A robot's tooling beam is made of two parallel tubes, each 150 mm wide, with their centres 600 mm apart, and at two places it hangs from a mast whose foot plate is 400 mm long by 750 mm across the tubes. From the centre, the foot's M16 screws come down at 0 and ±170 along the tubes and 0 and ±280 across, except at the centre, and 16 mm dowels at ±335 across; a socket in the middle of the foot must stay within reach from below. Under the six screws that stand over the tubes, the tubes' top walls have 17.5 mm holes, which let the tap and the screws' tips through. For each of the 24 places a year we need the part that gives the foot a flat landing on the tubes, under 8 kN hanging and 12 kN sideways in a crash stop.

Tube walls are neither flat nor thick enough for M16 threads, so a plate is welded across both. It is S355, 400 x 750 mm like the foot, cut by laser. Once welded it is faced to 18 mm and tapped, which gives 18 mm of thread, a little over one diameter. Eight screws share 8 kN, so that is ample.

A window of 270 x 460 mm leaves the middle open for the socket. The gap between the tubes is 450 mm, so the window also bares 5 mm of each tube's rounded inner edge for a weld.

What remains beside the window are two strips 65 mm wide that bridge the tubes and hold the two middle screws. The dowel holes are reamed through the foot after it is screwed on, so the pair matches exactly.

CAD program (build123d, mm):

```python
"""Mast seat."""

from collections import namedtuple
from build123d import *

Plate = namedtuple("Plate", "x y t")


def grid(pitch_x, pitch_y, count_x=2, count_y=2, centre=(0, 0)):
    return [(centre[0] + (i - (count_x - 1) / 2) * pitch_x, centre[1] + (j - (count_y - 1) / 2) * pitch_y) for i in range(count_x) for j in range(count_y)]


FRAME_DOWEL = 16
MAST_SEAT = Plate(400, 750, 18)
MAST_FOOT_SCREWS = [p for p in grid(170, 280, 3, 3) if p != (0, 0)]
MAST_FOOT_DOWELS = grid(0, 670, 1, 2)
MAST_SEAT_WINDOW = (270, 460)


def blank(plate, corner=5):
    """A plate's outline, on its underside; plates lie about their middle plane."""
    with BuildSketch(Plane.XY.offset(-plate.t / 2)) as outline:
        RectangleRounded(plate.x, plate.y, corner)
    return outline.sketch


def holes(d, points, depth=None):
    with Locations(*points):
        Hole(d / 2, depth)


with BuildPart() as part:
    extrude(blank(MAST_SEAT), MAST_SEAT.t)
    extrude(blank(Plate(*MAST_SEAT_WINDOW, MAST_SEAT.t), 20), MAST_SEAT.t, mode=Mode.SUBTRACT)
    holes(16, MAST_FOOT_SCREWS)
    holes(FRAME_DOWEL, MAST_FOOT_DOWELS)

result = part.part
```
